- Eight of these hold the upper ring of a vial magazine 60 above the lower one; 3,200 a year.
- Both rings are 2 mm sheet with 3.4 holes at the posts.
- From below, an M3 stud reaches 4 into the post. From above, an M3 screw reaches 6 into it.
- Vials pass 8 mm from the post's axis.
- Load: a full magazine, 3.9 kg, may be carried by its upper ring, at worst on two posts: about 20 N each.
- Sample drips on them, and they are wiped and rinsed.

Twenty newtons is nothing for a metal rod, so threads, cleaning and handling set the design. Stainless 303 stands the rinsing and is easy to tap.

Hexagon bar, 6 across flats, needs no shaping along its length: it is sawn, then faced to 60 and tapped M3 at both ends. The flats let a spanner hold the post while the screw above is tightened; a round rod would turn with it. Across its corners the bar measures 6.9, which leaves 4.5 to the nearest vial.

Each thread is 8 deep, more than the 6 that the longer screw needs, and the tap drill runs 1.5 further. Round the thread, 1.5 of metal remains at the flats. Both ends are alike, so a post can't be fitted upside down.

CAD program (build123d, mm):

```python
"""Post."""

from build123d import *

PITCH = {3: 0.5, 4: 0.7, 5: 0.8, 6: 1, 10: 1.5}
POST_AF = 6
POST_L = 60
POST_THREAD = 8
Z = Vector(0, 0, 1)
HANGING = (Align.CENTER, Align.CENTER, Align.MAX)
CUT = Mode.SUBTRACT


def facing(point, way):
    return Plane(origin=point, z_dir=way).location


def drilled(points, way, diameter, depth):
    """Holes that enter at the points, from the side that way points to."""
    with Locations(*[facing(p, way) for p in points]):
        Cylinder(diameter / 2, depth, align=HANGING, mode=CUT)


def tapped(points, way, size, depth):
    """Blind threads, with the tap drill three pitches deeper."""
    drilled(points, way, size, depth)
    drilled(points, way, size - PITCH[size], depth + 3 * PITCH[size])


with BuildPart() as post:
    with BuildSketch():
        RegularPolygon(POST_AF / 2, 6, major_radius=False)
    extrude(amount=POST_L)
    tapped([(0, 0, 0)], -Z, 3, POST_THREAD)
    tapped([(0, 0, POST_L)], Z, 3, POST_THREAD)

result = post.part
```
